A worm reducer hangs below the cradle of a welding positioner, and this part is what it hangs from. With motor and belt drive the load is about 30 kg.

Take the middle of the reducer's foot as datum, x toward the table. The foot measures 152 × 124 mm, x by y. Four M10 × 25 screws come up through it on a pitch of 130 × 100 mm; foot and shim use 13 mm of their length. Two 8 × 16 mm dowels at (65, -25) and (-65, 25) locate it.

Above, the cradle offers the underside of a steel bar, 40 mm square and 115 mm long across y, centred at x = 33.

The reducer's pinion pushes sideways with 3.6 kN at x = 113 mm, and the push reverses at every turn of the table. Gear mesh depends on the foot sitting flat and square. One per machine, 60 a year.

Mesh depends on a flat seat, and a reversing load calls for a joint that cannot work loose. So I weld this plate to the bar all round with 5 mm fillets and face its underside afterwards, when the welding can no longer pull it.

It is S235, laser cut to 156 × 128 mm, 2 mm beyond the foot on every side.

- Finished thickness is 12 mm. The screws reach exactly 12 mm into it, a full 1.2 diameters of M10 thread.
- The bar ends at x = 53 and its weld at 58; the front threads begin at 60, so the weld stays clear of them.
- The dowel holes are blind, 9 mm deep, and hold half of each dowel. They lie 139 mm apart. If the screws slipped, each dowel would take at most 3.6 × 113 / 139 + 1.8 = 4.7 kN, or 94 MPa in shear.

CAD program (build123d, mm):

```python
"""Shelf. Its underside is faced after welding."""

from build123d import *

SHELF, SHELF_T, SHELF_PITCH = (156, 128), 12, (130, 100)
SHELF_DOWEL, SHELF_DOWELS, SHELF_DOWEL_DEPTH = (8, 16), ((65, -25), (-65, 25)), 8  # they locate the rotation reducer
UP = (Align.CENTER, Align.CENTER, Align.MIN)


def corners(pitch, middle=(0, 0)):
    return [(middle[0] + i * pitch[0] / 2, middle[1] + j * pitch[1] / 2) for i, j in ((-1, -1), (1, -1), (1, 1), (-1, 1))]


with BuildPart() as shelf:
    with BuildSketch():
        RectangleRounded(*SHELF, 2)
    extrude(amount=SHELF_T)
    with Locations(corners(SHELF_PITCH)):
        Hole(5)
    with Locations(SHELF_DOWELS):
        Cylinder(SHELF_DOWEL[0] / 2, SHELF_DOWEL_DEPTH + 1, align=UP, mode=Mode.SUBTRACT)

result = shelf.part
```
